In a 230 V, 2.8 A motor, two carbon brushes of 5 x 8 x 12 mm press on a 22 mm commutator with 2 N, and each needs a straight conducting channel that it can slide down through 5 mm of wear. Measured outward from the motor's axis, a phenolic holder is moulded round the part from radius 19 mm and must not pull off it, a bought spring clip for a 12 mm guide, 1.8 mm wide and gripping at 10.9 mm, brings the current at radius 16 mm, where it is soft soldered, and the brush spring's round end plate, 9.6 mm across, rests on the part's outer end at radius 28 mm. Yearly need: 40,000.

Brass C360 conducts, solders and turns easily, so the guide is turned from 12 mm bar and then broached.

The slot is 5.15 x 8.15 mm, 0.15 mm over the brush each way. A 6 mm pilot hole lets the broach in and leaves a shallow round flute in each long side. The slot's diagonal is 9.6 mm, so 1.2 mm of wall remains at its corners, and 0.8 mm where the outside is grooved. The end plate is wider than the slot and rests on brass at both sides.

The guide runs from radius 13 to 28 mm. That keeps it 2 mm off the commutator, and a brush worn by 5 mm still has 5 mm of its length inside.

Two grooves, each 2 mm wide and 0.4 mm deep, go round the outside. The one at radius 16 mm locates the clip; the one at 25 mm fills with phenolic and locks the holder on.

CAD program (FreeCAD, mm):

```python
"""Brush guide."""

import FreeCAD as App
import Part
from FreeCAD import Vector

BREAK = 0.5  # chamfer at fits
HOLDER_D = 18
BRUSH_W = 5
BRUSH_H = 8
BRUSH_PLAY = 0.15
GUIDE_D, GUIDE_PILOT, GUIDE_R0, GUIDE_R1 = 12, 6, 13, 28  # the phenolic holder reaches 12 beyond the live brass's outer end, for 13 of creepage to the outside
GROOVE_D, GROOVE_W, CLIP_R, ANCHOR_R = 11.2, 2, 16, 25  # grooves for the lead's clip and for the holder's grip


def ring(outside, bore, height):
    return Part.makeCylinder(outside / 2, height).cut(Part.makeCylinder(bore / 2, height))


length = GUIDE_R1 - GUIDE_R0
base = Vector(0, 0, GUIDE_R0)
guide = Part.makeCylinder(GUIDE_D / 2, length, base)
guide = guide.makeChamfer(BREAK, [e for e in guide.Edges if e.BoundBox.ZMax < GUIDE_R0 + BREAK])

width, height = BRUSH_W + BRUSH_PLAY, BRUSH_H + BRUSH_PLAY
slot = Part.makeBox(width, height, length + 2, Vector(-width / 2, -height / 2, GUIDE_R0 - 1))
pilot = Part.makeCylinder(GUIDE_PILOT / 2, length + 2, Vector(0, 0, GUIDE_R0 - 1))
guide = guide.cut(slot).cut(pilot)
for r in (CLIP_R, ANCHOR_R):
    guide = guide.cut(ring(HOLDER_D, GROOVE_D, GROOVE_W).translated(Vector(0, 0, r - GROOVE_W / 2)))

result = guide.removeSplitter()
Part.show(result)
```
